A beach chair's cloth back is held along each side by a rod in a groove, and this is that rod. Two go into every chair, so 100,000 a year.

Datum: the groove's inner wall, level with the upright's front face. The groove is 7 mm wide at the mouth, narrows by 1° a side, and is 26 mm deep and 418 mm long. Ten catches stand 1.6 mm in from its outer wall, each 22 mm long, with flat undersides 10 mm below the face.

Two layers of cloth, 1.1 mm together, lie between the rod and the inner wall. They are 410 mm long and are sewn to the rod 7 mm below the face.

The rod is pushed straight in from the front and must hold against 380 N pulling it out. It lives with sun, salt water and sand.

The section never changes along the groove, so I extrude it in UV-stabilised polypropylene and saw it to 410 mm. That is as long as the cloth, and leaves play in the groove.

It is a J of 1.2 mm wall, thin enough to sew through. The stem lies along the cloth from 4 to 20 mm below the face. The leg turns up from its foot, leans out by 14° and ends square at 10 mm, right under the catches. The needle passes 3 mm above its tip.

On the way in, the catches bend the leg by about 1.5 mm over a length of 9 mm: 1.5 × 1.2 × 1.5 / 9² = 3.3% strain, which polypropylene takes for a moment. Then it springs out.

The cloth's pull now pushes the leg up against the catches. Over ten catches of 22 mm, 380 N on a 1.2 mm wall is 1.4 MPa. The stem is pulled 4.3 mm to the side of where the leg is held, which bends the foot of the J. Without help from the groove's walls that is 380 × 4.3 / (410 × 1.2² / 6) = 17 MPa, about half of polypropylene's yield stress, so it holds.

The part in OpenSCAD (millimetres):

```openscad
// Rod. Its origin lies on the groove's inner wall, level with the stile's front.

$fn = 96;

DRAFT = 1;
CATCH_Z = -10;
MESH_FROM = 284;
MESH_TO = 696;
// thickness, inside radius, between sewn layers
CLOTH = 0.5;
FOLD = 0.5;
SEAM_GAP = 0.05;
// an extruded J: its stem is sewn to the mesh, its leg springs out under the catches
ROD_WALL = 1.2;
ROD_BEND = 0.4;
ROD_LEAN = 14;
ROD_TOP = -4;
ROD_BOTTOM = -20;
ROD_LENGTH = MESH_TO - MESH_FROM - 2 * (FOLD + CLOTH);

LAYER = CLOTH + SEAM_GAP;

top = [2 * LAYER + ROD_WALL / 2 - ROD_TOP * tan(DRAFT), ROD_TOP];
stem = ROD_TOP - ROD_BOTTOM - ROD_BEND - ROD_WALL;
along_stem = stem * [sin(DRAFT), -cos(DRAFT)];
inner = ROD_BEND;
outer = ROD_BEND + ROD_WALL;
middle = ROD_BEND + ROD_WALL / 2;
centre = top + along_stem + middle * [cos(DRAFT), sin(DRAFT)];

bend_from = 180 + DRAFT;
bend_to = 360 - ROD_LEAN;
bend_steps = ceil($fn * (bend_to - bend_from) / 360);

// The point of the bend at that radius and angle.
function bend(radius, angle) = centre + radius * [cos(angle), sin(angle)];

// The top of the stem's face that runs into the bend at that radius.
function stem_top(radius) = bend(radius, bend_from) - along_stem;

// The end of the leg's face that leaves the bend at that radius.
function leg_end(radius) =
    let (p = bend(radius, bend_to))
    [p[0] + (CATCH_Z - p[1]) * tan(ROD_LEAN), CATCH_Z];

// The bend at that radius, from one angle to the other.
function bend_arc(radius, from, to) =
    [for (i = [0 : bend_steps]) bend(radius, from + (to - from) * i / bend_steps)];

module profile() {
    polygon(concat(
        [stem_top(outer)],
        bend_arc(outer, bend_from, bend_to),
        [leg_end(outer), leg_end(inner)], // the leg ends square under the catches
        bend_arc(inner, bend_to, bend_from),
        [stem_top(inner)]
    ));
}

rotate([90, 0, 90])
    linear_extrude(height = ROD_LENGTH, center = true)
        profile();
```
